At the outer end of a hydraulically locked arm, this piece houses the piston that clamps a 16 mm ball. From the ball's centre, along the arm: the 13.96 mm piston reaches from 5 to 17 mm, with its O-ring groove centred at 14 mm, and moves about 0.1 mm. A cap with an 18 mm bore turns around the cylinder's front; its inner floor is at 6 mm and its rim, 23.5 mm across, at 12.8 mm. A 1.2 mm square wire at 9.7 mm, half in each piece, ties them together against 6,160 N. The arm's tube, M14 x 1, ends at 24 mm with a face seal of 8.5 mm outside diameter and a 3 mm oil way. Oil reaches 40 MPa, and bending stays below 1.4 N m. Make 4,000 a year, for use among coolant.

Pressure and the wire's pull call for steel. I use 42CrMo4 at about 30 HRC, turned, with a reamed bore, and blackened.

The 14 mm bore ends at 17.5 mm, half a millimetre behind the piston. Its mouth opens to 14.8 mm over 1.2 mm, so the O-ring enters unharmed. The spigot is 17.96 mm and carries a 1.3 mm groove for the wire. That groove is the weakest section in tension: between 16.7 and 14 mm there are 65 mm², or 95 MPa at 6,160 N. It lies on the dry side of the piston's seal.

Behind the shoulder the outside tapers from 23.5 to 20 mm. Around the oil the hoop stress at 40 MPa is about 90 MPa. The tube's socket is 12 mm deep. Its thread is cut by single point and runs out in a 1.5 mm undercut, so the floor stays flat for the face seal.

The part in CadQuery (millimetres):

```python
"""Upper cylinder."""

import cadquery as cq

PLAY = 0.04
OIL_D = 3
RELIEF, UNDERCUT = 1.5, 0.3  # groove in which an inside thread ends
UPPER_D = 14
UPPER_SLEEVE = 36
SEAM = 13
SEAM_D = 23.5
SLEEVE_END_D = 20
SPIGOT_D, SPIGOT, SOCKET = 18, 6.5, 12
WIRE = 1.2
WIRE_Z = 9.7
WIRE_GROOVE = 1.3
SPIGOT_GROOVE = WIRE_Z + (WIRE_GROOVE - WIRE) / 2
PISTON_D = 14
BORE_END = 17.5
LEAD_IN = 1.2


def turned(*points):
    """Round piece, from the (diameter, z) corners of its half section."""
    return cq.Workplane("XZ").polyline([(d / 2, z) for d, z in points]).close().revolve(360, (0, 0, 0), (0, 1, 0))


def groove(z, outer, root, width):
    """Ring that cuts a groove around a round piece."""
    return turned((root, z - width / 2), (outer + 1, z - width / 2), (outer + 1, z + width / 2), (root, z + width / 2))


def undercut(d, floor):
    """Corners of the groove at the floor of a threaded hole, from the floor to the thread."""
    return (d + UNDERCUT, floor), (d + UNDERCUT, floor + RELIEF), (d, floor + RELIEF)


def rims(piece, d, z):
    """The circular edge of that diameter at that height."""
    return [e for e in piece.edges("%CIRCLE").vals() if abs(2 * e.radius() - d) < 0.01 and abs(e.Center().z - z) < 0.01]


end = UPPER_SLEEVE
tube_d = UPPER_D

mouth, floor, d = SEAM - SPIGOT, end - SOCKET, SPIGOT_D - PLAY
cylinder = turned((PISTON_D + 0.8, mouth), (PISTON_D, mouth + LEAD_IN), (PISTON_D, BORE_END), (OIL_D, BORE_END), (OIL_D, floor), *undercut(tube_d, floor),
                  (tube_d, end), (SLEEVE_END_D, end), (SEAM_D, SEAM), (d, SEAM), (d, mouth))
cylinder = cylinder.newObject(rims(cylinder, d, mouth) + rims(cylinder, SEAM_D, SEAM)).chamfer(0.3)
cylinder = cylinder.newObject(rims(cylinder, SLEEVE_END_D, end)).fillet(1)
cylinder = cylinder.cut(groove(SPIGOT_GROOVE, d, SPIGOT_D - WIRE_GROOVE, WIRE_GROOVE))

result = cylinder
```
